An intermediate gear shaft for a robot's main axes, running in oil; 75 a year. z is measured from the outer face of the first bearing.

- Taper roller bearings, 25 mm bore: z = 0 to 18.25 and z = 103 to 121.25. Their inner rings are backed at 18.25 and 103.
- Driving wheel: bore 29.95 mm with an 8 mm keyway, toothed width z = 77 to 100, hub to 103. Tip diameter 242 mm.
- Driven wheel: module 3, profile shift −0.4, face z = 24 to 74. It has 112 teeth at 187.5 mm centres, or 96 teeth at 163.5 mm; the same shaft must suit both.
- Torque: 290 N m rated, 640 N m peak, both ways.

Both centre distances give the same pinion: 2 × 187.5 / 3 − 112 = 13 teeth. So few would be undercut, so it gets a profile shift of +0.4, which matches the wheels' −0.4 and keeps the centres.

At peak the teeth carry 640 / 0.0195 = 33 kN. That calls for a hard skin over a tough core: 16MnCr5, hobbed and case-hardened. The pinion is cut into the shaft, since its root is only 34 mm across and leaves no wall for a bore. It is 55 mm long, and so overlaps the wheel's 50 mm at both ends.

The driving wheel is shrunk onto a 30 mm seat. With 0.05 mm of grip the pressure is about 170 MPa, which holds some 630 N m at a friction of 0.12, no more than the peak. A key therefore stands by.

A 32 mm collar backs the first bearing; the wheel's hub backs the second. The seats are ground after hardening.

CAD program (build123d, mm):

```python
"""Pinion shaft. The first bearing's outer face, the brief's z = 0, lies at z = 136 here."""

import math
from build123d import *

KEYS = {5: (5, 16, 3, 2.3), 8: (7, 20, 4, 3.3)}  # DIN 6885 by width: height, length, depth in shaft and in hub
TOOTH_PLAY = 0.005  # off each gear's teeth, as set: eccentric sleeves round the shaft's bearings close the pinion's mesh with the driven wheel to 0.01 at its tightest place
LEAD_IN = 0.5
SEAT = 0.012  # a bearing's seat on a shaft, k5 to m5
X, Y, Z = Vector(1, 0, 0), Vector(0, 1, 0), Vector(0, 0, 1)


def polar(radius, angle):
    return radius * math.cos(math.radians(angle)), radius * math.sin(math.radians(angle))


def facing(way, x=0, y=0, z=0):
    """A place on a face whose outward normal is way."""
    return Location(Plane((x, y, z), x_dir=Y if abs(way.X) > 0.5 else X, z_dir=way))


def outline(corners, radius=0):
    """A polygon through (x, y) or (x, y, corner radius)."""
    if sum(a[0] * b[1] - b[0] * a[1] for a, b in zip(corners, [*corners[1:], corners[0]])) < 0:
        corners = corners[::-1]
    points, arcs = [Vector(c[0], c[1]) for c in corners], []
    for k, corner in enumerate(corners):
        r, p = corner[2] if len(corner) > 2 else radius, points[k]
        a, b = (points[k - 1] - p).normalized(), (points[(k + 1) % len(points)] - p).normalized()
        half = math.radians(a.get_angle(b)) / 2
        arcs.append((p + a * (r / math.tan(half)), p + (a + b).normalized() * (r / math.sin(half) - r), p + b * (r / math.tan(half))) if r else (p,))
    with BuildSketch() as sketch:
        with BuildLine():
            for before, arc in zip(arcs[-1:] + arcs, arcs):
                Line(before[-1], arc[0])
                if len(arc) > 1:
                    ThreePointArc(*arc)
        make_face()
    return sketch.sketch


def block(sketch, z0, z1, draft=0, edge=0):
    """A plan drawn from z0 toward z1, narrowing by the draft, with its far edge rounded."""
    with BuildPart() as part:
        extrude(sketch, abs(z1 - z0), taper=draft)
        if edge:
            fillet(part.faces().sort_by(Axis.Z)[-1].edges(), edge)
    return Pos(0, 0, z0) * (part.part if z1 > z0 else part.part.mirror(Plane.XY))


def spun(corners, radius=0):
    """A half section (r, z) turned about z."""
    with BuildPart() as part:
        revolve(Plane.XZ * outline(corners, radius), Axis.Z)
    return part.part


FEATURES = []  # what the machines cut, in the order drawn; the programs are worked out from it


def feature(kind, places=(Location(),), cutter=None, **sizes):
    FEATURES.extend(dict(sizes, kind=kind, place=place) for place in places)
    if cutter and places:
        add([place * cutter for place in places], mode=Mode.SUBTRACT)


def turned(start, outer, inner=(), leads={}):
    """A body of steps (diameter, z of its end) along z from start, with a stepped bore; outside corners are chamfered, by (rise, length) where leads names their (diameter, z)."""
    corners = []
    for steps in (outer, inner or [(0, outer[-1][1])]):
        side = [p for (d, z1), z0 in zip(steps, [start, *(s[1] for s in steps)]) for p in (Vector(d / 2, z0), Vector(d / 2, z1))]
        corners += side if steps is outer else side[::-1]
    profile = []
    for before, p, after in zip(corners[-1:] + corners, corners, corners[1:] + corners):
        sharp = p.X > 0 and (p - before).cross(after - p).Z > 0 and min((p - before).length, (after - p).length) > 2 * LEAD_IN
        rise, length = leads.get((2 * p.X, p.Y), (LEAD_IN, LEAD_IN))
        profile += [p + (before - p).normalized() * rise, p + (after - p).normalized() * length] if sharp else [p]
    lathe_profile(list(dict.fromkeys((p.X, p.Y) for p in profile)))


def lathe_profile(profile):
    feature("turned", profile=profile)
    revolve(Plane.XZ * outline(profile), Axis.Z)


def key_outline(width):
    with BuildSketch() as sketch:
        SlotOverall(KEYS[width][1], width, rotation=90)
    return sketch.sketch


def keyseat(d, width, z):
    feature("keyseat", [facing(X, d / 2, 0, z)], block(key_outline(width), 0, -KEYS[width][2]), sketch=key_outline(width), width=width, depth=KEYS[width][2])


def tip(gear):
    module, count, shift = gear
    return module * (count + 2 + 2 * shift)


def flanks(gear, radii, backlash=0):
    """Points at those radii on each involute flank of 20 degrees in turn, with one tooth on +x; gear is (module, teeth, profile shift)."""
    module, count, shift = gear
    pressure = math.radians(20)

    def half(r):
        angle = math.acos(min(module * count / 2 * math.cos(pressure) / r, 1))
        at_pitch = (math.pi / 2 + 2 * shift * math.tan(pressure) - backlash / module) / count
        return math.degrees(at_pitch + math.tan(pressure) - pressure - math.tan(angle) + angle)

    return [[polar(r, 360 * k / count + side * half(r)) for r in radii][::-side] for k in range(count) for side in (-1, 1)]


def teeth(gear, z0, z1, backlash=TOOTH_PLAY):
    module, count, _ = gear
    root, top = tip(gear) / 2 - 2.25 * module, tip(gear) / 2
    low = max(root, module * count / 2 * math.cos(math.radians(20)))
    shares = (0, 0.1, 0.3, 0.6, 1) if count < 40 and backlash else (0, 0.4, 1)
    sides, edges = flanks(gear, [low + share * (top - low) for share in shares], backlash), []
    for k, (flank, following) in enumerate(zip(sides, sides[1:] + sides)):
        between = [Vector(flank[-1]), Vector(following[0])]
        if k % 2 and low - root > 0.01:
            between[1:1] = [p * (root / low) for p in between]
        edges += [*(Edge.make_three_point_arc(*flank[j:j + 3]) for j in range(0, len(flank) - 1, 2)), *(Edge.make_line(a, b) for a, b in zip(between, between[1:]))]
    rim = root - 0.4 * module
    feature("teeth", cutter=spun([(rim, z0), (top + 1, z0), (top + 1, z1), (rim, z1)]), gear=gear, backlash=backlash, z0=z0, z1=z1)
    extrude(Pos(0, 0, z0) * Face(Wire(edges), [Wire.make_circle(rim)]), z1 - z0, dir=Z)


MAIN_PINION = (3, 13, 0.4)
SHAFT_BEARINGS, PINION_END = (136, 239), 213

with BuildPart() as part:
    near, far = SHAFT_BEARINGS
    turned(near, [(25 + SEAT, near + 18.25), (32, 158), (tip(MAIN_PINION), PINION_END), (30, far), (25 + SEAT, far + 18)])
    keyseat(30, 8, (PINION_END + far) / 2)
    teeth(MAIN_PINION, 158, PINION_END)

result = part.part
```
